- Top shell of a pressure cooker's lid. It closes a 200 mm mouth and carries three valves. Heights are from the hob; y runs from the axis along the handle.
- Pressure: 80 kPa in use, 200 kPa proof.
- Below its edge a separate skirt is joined on: outside radius 112, 1.5 mm thick, top at 147.3.
- Gasket: bears on a flat underside at 149.5, from radius 103.5 to 106.
- Valves need flat seats on both faces:
  - vent, M8, y = 0, seat at 175;
  - relief valve, M8, y = 62.5, seat at 163;
  - float guide, M10, y = 87, seat at 161.
- Washers are 14, 14 and 16 mm across; nuts below are up to 16.2 mm over their corners.
- The vent's parts hang 27.5 mm below the lid and must stay above the pot's rim, at 141.8.
- The handle's underside falls from 165.8 at y = 44 to 161.6 at y = 97.5.
- Food, steam, a polished look. The press can't form undercuts. 200,000 a year.

Pressure sets the shape. A flat disc of 1.5 mm sheet would bear about 1.24 × 0.2 × (100/1.5)² = 1,100 MPa at proof. The top instead rises 4.5 mm between radius 99.3 and 37.5, and carries the load largely as a shell. The first lids still need a water test, above all at the outer corner.

The centre is raised to 175, which keeps the vent's parts about 4 mm above the pot's rim. All steps slope, so the punch can leave.

Stainless 304 suits food and polishing. The lid is blanked, drawn, then struck again to press two flats, 15 and 17 mm across, into the crown for the off-centre valves. Washers and nuts would rock on the slope. The holes, 8.2 and 10.2 mm, are pierced last, so that drawing can't distort them.

The edge ends at 147.5, just below the shoulder's 3 mm bend, where the skirt meets it in a plain butt seam.

CAD program (FreeCAD, mm):

```python
"""Lid."""

import math

import FreeCAD as App
import Part
from FreeCAD import Vector

LID_T = 1.5
LID_R = 112
SHOULDER_Z = 151
SHOULDER_BEND = 3
BOSS_Z = 175
CROWN_R, CROWN_Z, EDGE_R, EDGE_Z = 37.5, 165.5, 99.3, 161
SEAM_Z = 147.5
SAFETY_Y, FLOAT_Y = 62.5, 87
PORT_D = 8
GUIDE_D = 10
PORT_PLAY, PORT_SHOULDER, WASHER_W = 0.2, 1, 2  # each valve's shoulder seats on the lid, inside its washer
PORTS = [(0, BOSS_Z, PORT_D), (SAFETY_Y, 163, PORT_D), (FLOAT_Y, EDGE_Z, GUIDE_D)]  # y, height of its flat seat, thread


def outline(*corners):
    """A face through corners (u, v) or (u, v, radius)."""
    points = [Vector(c[0], 0, c[1]) for c in corners]
    bends = []
    for i, (corner, point) in enumerate(zip(corners, points)):
        if len(corner) == 2:
            bends.append((point, point, point))
            continue
        radius = corner[2]
        back = (points[i - 1] - point).normalize()
        ahead = (points[(i + 1) % len(points)] - point).normalize()
        half = back.getAngle(ahead) / 2
        setback = radius / math.tan(half)
        middle = point + (back + ahead).normalize() * (radius / math.sin(half) - radius)
        bends.append((point + back * setback, middle, point + ahead * setback))
    edges = []
    for corner, bend, following in zip(corners, bends, bends[1:] + bends[:1]):
        if len(corner) > 2:
            edges.append(Part.Arc(*bend).toShape())
        edges.append(Part.LineSegment(bend[2], following[0]).toShape())
    return Part.Face(Part.Wire(edges))


def parallel(path, gap):
    """The corners of a path that runs at gap to the left of this one."""
    points = [Vector(c[0], c[1], 0) for c in path]
    ways = [(b - a).normalize() for a, b in zip(points, points[1:])]
    corners = []
    for corner, point, u, v in zip(path, points, ways[:1] + ways, ways + ways[-1:]):
        point = point + Vector(0, 0, 1).cross(u + v) * (gap / (1 + u.dot(v)))
        corners.append((point.x, point.y, *[r - gap * math.copysign(1, u.cross(v).z) for r in corner[2:]]))
    return corners


def revolved(section):
    return section.revolve(Vector(0, 0, 0), Vector(0, 0, 1), 360)


LID_PATH = [(0, BOSS_Z), (28.5, BOSS_Z, 4), (CROWN_R, CROWN_Z, 3), (EDGE_R, EDGE_Z, 5), (101, SHOULDER_Z, 2.4), (LID_R, SHOULDER_Z, SHOULDER_BEND), (LID_R, SEAM_Z)]


def valve_seats(drop=0):
    """What lies over the two flat seats that are pressed into the crown, under the handle."""
    seats = []
    for y, z, d in PORTS[1:]:
        flat = d / 2 + PORT_SHOULDER + WASHER_W + 0.5
        seats.append(Part.makeCone(flat, flat + 5, 2, Vector(0, y, z - drop)))
    return seats


lid = revolved(outline(*LID_PATH, (0, SEAM_Z))).cut(valve_seats())
lid = lid.cut(revolved(outline(*parallel(LID_PATH, -LID_T), (0, SEAM_Z))).cut(valve_seats(LID_T)))
for y, z, d in PORTS:
    port = Part.makeCylinder((d + PORT_PLAY) / 2, BOSS_Z - SEAM_Z + 1, Vector(0, y, SEAM_Z))
    lid = lid.cut(port)

result = lid
Part.show(result)
```
